Between each coil of a 200 V servo motor and the stamped steel slot that it lies in, something must insulate, 54,000 times a year. From the motor's axis, the slot runs from radius 24.2 mm, where it is 4.5 mm wide, to a round bottom of 3.4 mm radius at 34.5 mm; it is 40 mm long with sharp ends, and opens towards the bore. The coil is drawn in along the slot, a separate wedge then closes the opening and reaches out to radius 28.5 mm inside the insulation, and everything is varnished and may run at 155 °C.

Any thickness here is taken from the copper, so the liner is a thin sheet: 0.25 mm of class F polyester laminate, which stands the 155 °C and soaks up varnish. It is cut on a steel-rule die and bent hot over a form, which is cheap at 54,000 a year and needs no moulding tool.

It follows the slot's flanks and round bottom and stays open towards the bore, so the coil can enter. Its edges start at radius 24.45 mm, just behind the tooth tips. The wedge therefore laps it by 4 mm on each side, which gives a long creepage path from wire to steel.

The length is 44 mm. That leaves 2 mm standing out at each end, where the wire bends over the sharp edge of the stack.

CAD program (FreeCAD, mm):

```python
"""Slot liner."""

import FreeCAD as App
import Part
from FreeCAD import Vector
import math

LAMINATIONS = 80
LAMINATION_T = 0.5
STACK_L = LAMINATIONS * LAMINATION_T  # built to this height within 0.5, under the welding press
SLOTS = 18
TOOTH_W = 4
SLOT_PITCH = 360 / SLOTS
SLOT_SHOULDER, SLOT_BOTTOM = 24.2, 34.5
SLOT_CENTRE = (SLOT_BOTTOM + TOOTH_W / 2) / (1 + math.sin(math.radians(SLOT_PITCH / 2)))
SLOT_R = SLOT_BOTTOM - SLOT_CENTRE
LINER_T, LINER_OVERHANG = 0.25, 2
LINER_L, LINER_START = STACK_L + 2 * LINER_OVERHANG, SLOT_SHOULDER + LINER_T


def slope(angle):
    return math.tan(math.radians(angle))


def polar(radius, angle):
    return radius * math.cos(math.radians(angle)), radius * math.sin(math.radians(angle))


def slot_half(u, inset=0):
    """Half a slot's width at u from the axis, between parallel teeth."""
    return u * slope(SLOT_PITCH / 2) - (TOOTH_W / 2 + inset) / math.cos(math.radians(SLOT_PITCH / 2))


def slot_outline(start, inset=0):
    """A pear-shaped slot from start outward, drawn in by inset."""
    x, y = polar(SLOT_R - inset, 90 + SLOT_PITCH / 2)
    x += SLOT_CENTRE
    sides = Part.makePolygon([
        Vector(x, y, 0),
        Vector(start, slot_half(start, inset), 0),
        Vector(start, -slot_half(start, inset), 0),
        Vector(x, -y, 0),
    ])
    bottom = Part.Arc(Vector(x, -y, 0), Vector(SLOT_BOTTOM - inset, 0, 0), Vector(x, y, 0))
    return Part.Face(Part.Wire(sides.Edges + [bottom.toShape()]))


liner = slot_outline(LINER_START).extrude(Vector(0, 0, LINER_L))
liner = liner.cut(slot_outline(SLOT_SHOULDER, LINER_T).extrude(Vector(0, 0, LINER_L)))

result = liner
Part.show(result)
```
